- The core of the steered, driven front wheel on an underwater cart that hangs on to ships' hulls.
- Datum: the axle's axis and the wheel's inner face.
- Tyre: a polyurethane ring, bore 156 mm, 44 mm wide, glued on.
- Axle: 25 mm seat, 43 mm long from a shoulder at the inner face; key 8 x 7 x 32, standing 3 mm proud. A washer 42 mm across clamps the outer face.
- Loads: 950 N from the hull, and 122 N m when the wheel is stalled.
- The cart has to float, so every 100 g counts.
- Sea water. 10 a year.

Weight and the key decide this one. 6061 is light, and at a stall the key presses its keyway at 122,000 / 12.5 / (24 × 3) = 136 MPa, well under a yield of about 240. At 10 a year the rim is turned from bar and broached; a casting pattern wouldn't earn its price.

The blank fills the tyre's full 156 x 44 mm, so the glue has the whole width. It is 1 mm wider than the axle's seat is long, so the washer clamps the rim and not the axle's end.

Six windows, 45 mm across on a 100 mm circle, then go right through. They take out 1.1 kg, half the solid blank. They leave 5.5 mm under the tyre and 5 mm between neighbours. The keyway points between two windows, where the hub is thickest. Hard anodising keeps off the sea.

The model, in CadQuery:

```python
"""Front rim."""

import cadquery as cq

KEYS = {5: (5, 3, 2.3), 8: (7, 4, 3.3)}  # DIN 6885 by width: height, depth in the shaft, depth in the hub
WHEEL_SEAT = 25
FRONT_RIM = 156
FRONT_W = 44


def keyway(bore, width):
    """The section of a DIN 6885 keyway on a bore's +x side."""
    reach = bore / 2 + KEYS[width][2]
    return cq.Sketch().push([(reach / 2, 0)]).rect(reach, width)


FRONT_WINDOW_D = 45

rim = (
    cq.Workplane("XY")
    .circle(FRONT_RIM / 2)
    .circle(WHEEL_SEAT / 2)
    .extrude(FRONT_W)
    .faces("<Z or >Z")
    .edges()
    .chamfer(0.5)
)
rim = rim.cut(cq.Workplane("XY").placeSketch(keyway(WHEEL_SEAT, 8)).extrude(FRONT_W))
rim = (
    rim.faces(">Z")
    .workplane(origin=(0, 0, FRONT_W))
    .polarArray(100 / 2, 30, 360, 6)
    .hole(FRONT_WINDOW_D)
)

result = rim
```
